A robot's cast aluminium upper arm is clamped to the elbow reducer by nine M10 cap screws on an 80 mm circle, and the joint passes up to 1,000 N m by friction. Each screw is tightened to about 30 kN, and its 16 mm head would sink into the casting, so we need a part that goes under all nine heads. It lies on a flat machined seat of 104 mm diameter at the bottom of a round recess. In the middle of the seat a boss of raw casting, 24 mm across, stands 3 mm high. The part has to go in from the open side, and 40 are needed a year.

A 16 mm head over an 11 mm hole bears on only 106 mm², so 30 kN presses with about 280 MPa. That is too much for cast aluminium, and once the casting yields, the clamping force and the friction go with it. S355 takes it.

Nine loose washers would work, but they can be forgotten or dropped into the arm. One laser-cut ring can't be left out by halves. At 8 mm thick it spreads each head's force until it meets the neighbours', 27 mm apart. Even if only the steel within a 27 mm circle round each screw carries, the casting sees about 67 MPa.

The ring is 102 mm across, which leaves 1 mm of play all round on the seat and 3 mm of steel outside the heads. The middle is open by 30 mm, which clears the 24 mm boss by 3 mm all round. It is flat on both faces, so it can't be fitted the wrong way up, and zinc keeps it from rusting against the aluminium.

CAD program (CadQuery, mm):

```python
"""Elbow ring."""

import math
import cadquery as cq

PRESSURE_RING_T = 8


class R3:
    """J3 reducer: cycloidal reducer RV-42N 141:1."""

    hub_circle = 80
    hub_screws = 9
    hub_m = 10


CLEAR = {3: 3.4, 4: 4.5, 5: 5.5, 6: 6.6, 8: 9, 10: 11, 12: 13.5, 16: 18, 20: 22}


def ring(count, d, about=(0, 0)):
    """A bolt circle, turned by half a step."""
    return [(about[0] + d / 2 * math.cos(a), about[1] + d / 2 * math.sin(a)) for a in (math.pi * (2 * k + 1) / count for k in range(count))]


r = R3

washer = (
    cq.Workplane("XY")
    .circle(r.hub_circle / 2 + 11)
    .circle((r.hub_circle - 50) / 2)
    .pushPoints(ring(r.hub_screws, r.hub_circle))
    .circle(CLEAR[r.hub_m] / 2)
    .extrude(PRESSURE_RING_T)
)

result = washer
```
